At the ends of travel of a robot's shoulder and elbow, a steel-hard rib swings sideways into this buffer, with up to 73 kN if the control has failed. The buffer sits on a machined round seat of 45 mm, with an M8 thread in its middle; the rib passes at least 9 mm above the seat and strikes across a width of about 40 mm at the elbow but only 34 mm at the shoulder, where the 73 kN arise, and on the far side a cast metal block, 40 to 43 mm high, stands 24 mm from the thread's axis. A bought steel bush takes the screw's clamping force: it is 12 mm across for 15 mm, then has a flange of 16 mm, 3 mm thick, under a screw head 13 mm across and 8 mm high. Oil mist and dust are present, and 6,000 are needed each year.

Oil mist points to NBR, and 6,000 a year pays for a two-part mould. The mould's lid lies on the wide face that is glued; the sides have 1° of draft, so that the slab comes out.

The buffer is a slab 34 mm wide, 32 mm high and 12 mm thick along the blow, with 11 mm corners. The cast block's face, between its rounded edges, is flat over just this width and height where it is smallest. The slab's foot stands on the cast skin beside the seat, 4 mm above it, so the rib meets the upper 4 + 32 − 9 = 27 mm.

The slab is glued to the face of the cast block with a toughened two-part epoxy, which fills the roughness of the cast skin; both faces are roughened and degreased first. The designers of the column and the forearm are asked to keep these faces free of paint. Bush and screw are not used, and the seat and its thread can be left out.

At 73 kN the pressure is at least 73,000 / (34 × 27) = 80 MPa, far more than rubber can bear as a spring. The slab softens the first contact, and the cast block behind it takes the force. A block of rubber on the seat, 34 mm along the blow and held by bush and screw, fails at this. It has to lean over 24 − 17 = 7 mm before it meets the cast block, but at first touch the rib is only 9 mm from the bush's flange, and nearly all of that is rubber. This wall is pinched against flange and screw head before the rubber at the block is squeezed by even 2 mm, which takes less than 1 kN. The rest falls on the M8 screw, which in class 8.8 shears at about 0.6 × 800 × 36.6 = 17,600 N: a full blow breaks the fixing. Nor is it enough to clear the rib's way: at the shoulder's front end the counterbalance's piston strikes its cylinder head 14 mm after first touch, when the rubber is squeezed by 14 − 7 = 7 mm and passes only about 2 kN to the block. A blow only presses the glued slab on, and the rib can go on by no more than 12 mm. The slab's face lies 17 + 24 − 12 = 29 mm further back than that of a block on the seat, so the designer of the link arm, which carries the ribs, is asked to make each rib 29 mm longer at both ends. Without this the piston strikes before the shoulder's rib touches the slab. A full blow on the slab and the energy absorbed have to be tested.

The part in FreeCAD (millimetres):

```python
"""Arm buffer."""

import math
import FreeCAD as App
import Part
from FreeCAD import Vector


BUFFER = (34, 32, 12)  # across the rib, up the cast block's face, and along the blow


def oblong(u0, u1, v0, v1, radius, level):
    """A wire round a rectangle with rounded corners, at a height."""
    centres = [
        (u1 - radius, v1 - radius),
        (u0 + radius, v1 - radius),
        (u0 + radius, v0 + radius),
        (u1 - radius, v0 + radius),
    ]
    arcs = [
        Part.makeCircle(radius, Vector(u, v, level), Vector(0, 0, 1), 90 * i, 90 * (i + 1))
        for i, (u, v) in enumerate(centres)
    ]
    edges = []
    for arc, onward in zip(arcs, [*arcs[1:], arcs[0]]):
        start = arc.valueAt(arc.LastParameter)
        end = onward.valueAt(onward.FirstParameter)
        edges += [arc, Part.makeLine(start, end)]
    return Part.Wire(edges)


def buffer_block(high):
    """From the glued face up to the face that the rib strikes."""
    w, h, _ = BUFFER
    inset = high * math.tan(math.radians(1))
    bottom = oblong(-w / 2, w / 2, -h / 2, h / 2, 11, 0)
    top = oblong(-w / 2 + inset, w / 2 - inset, -h / 2 + inset, h / 2 - inset, 11 - inset, high)
    block = Part.makeLoft([bottom, top], True, True)
    return block.makeFillet(2, [e for e in block.Edges if e.CenterOfMass.z > high - 0.01])


result = buffer_block(BUFFER[2])
Part.show(result)
```
